Inside a robot's wrist, a 5.99 mm screw clamps a row of sleeves with 4 kN, and this part is one of the inner two, which meet at the joint's middle plane and carry a bearing each. From that plane, the bearing's 8 mm bore runs from 6.6 to 11.6 mm, a 0.5 mm shim lies on its outer face, the next sleeve in the row, 7.98 mm across, begins at 13.1 mm, and a fork's ear passes at 13.5 mm. The bearing's turning outer ring has an 18 mm flange, hand cleaning splashes the joint, and 200 are needed a year.

Between screw and bearing there is only 1 mm for a wall. The bush has a 6 mm bore and a 7.98 mm seat, where retaining compound fills the last 0.02 mm. At its chamfered nose, 7.68 mm outside and 6.3 mm inside, the clamp gives 4,000 / 15.2 = 264 MPa. That is over half of what 7075 bar yields at, so I use stainless 420, tempered as sold.

The length is 13.1 mm, from the middle plane to the next sleeve. A 1 mm cap presses on the inner ring through the shim and leaves 0.4 mm to the fork's ear. The cap is 18 mm across, as wide as the bearing's flange, so it shields the seal while the shim holds it off the turning ring.

It is turned from bar and passivated.

The part in build123d (millimetres):

```python
"""Tongue bush."""

from functools import cache
from build123d import *

SLIP = 0.02  # off pilots, and off the seats of the pivot bearings' inner rings, where retaining compound fills it
EDGE = 0.3
WRIST_BEARING, WRIST_SHIM = (8, 16, 5, 18, 1.1), (8.1, 10, 0.5)  # F688-2RS
CAP_THICK = 1
BUSH_EDGE = 0.15
WRIST_PIN_D = 6
WRIST_FACE = 19.5
TONGUE_THICK = 21
TONGUE_CAP, EAR_CAP = (face + WRIST_BEARING[4] + WRIST_SHIM[2] + CAP_THICK for face in (TONGUE_THICK / 2, WRIST_FACE))


def half_section(points, plane=Plane.XZ):
    """A face to revolve, from (radius, height) corners; on Plane.XY they are (length, radius)."""
    return plane * Face(Wire.make_polygon([(a, b, 0) for a, b in points]))


def through_hole(diameter, depth, mouth=EDGE, far=0):
    """A hole down from z = 0, chamfered at its mouth and its far end."""
    r = diameter / 2
    ends = [(r, far - depth), (r + far, -depth)] if far else [(r, -depth)]
    return Solid.revolve(half_section([(0, 0), (r + mouth, 0), (r, -mouth), *ends, (0, -depth)]), 360, Axis.Z)


def cut(feature, *places):
    with Locations(*places):
        add(feature, mode=Mode.SUBTRACT)


TONGUE_BUSH = dict(bore=WRIST_PIN_D, seat=WRIST_BEARING[0] - SLIP, cap=WRIST_BEARING[3], length=TONGUE_CAP)


def bush_outside(seat, cap, length):
    """(radius, z) corners from the nose to the cap's outer face."""
    return [(seat / 2 - BUSH_EDGE, -length), (seat / 2, BUSH_EDGE - length), (seat / 2, -CAP_THICK), (cap / 2, -CAP_THICK), (cap / 2, -EDGE), (cap / 2 - EDGE, 0)]


def capped_bush(bore, seat, cap, length):
    """It hangs from its cap's outer face."""
    with BuildPart() as bush:
        revolve(half_section([(0, -length), *bush_outside(seat, cap, length), (0, 0)]), Axis.Z)
        cut(through_hole(bore, length, BUSH_EDGE, BUSH_EDGE), (0, 0))
    return bush.part


@cache
def make_tongue_bush():
    return capped_bush(**TONGUE_BUSH)


result = make_tongue_bush()
```
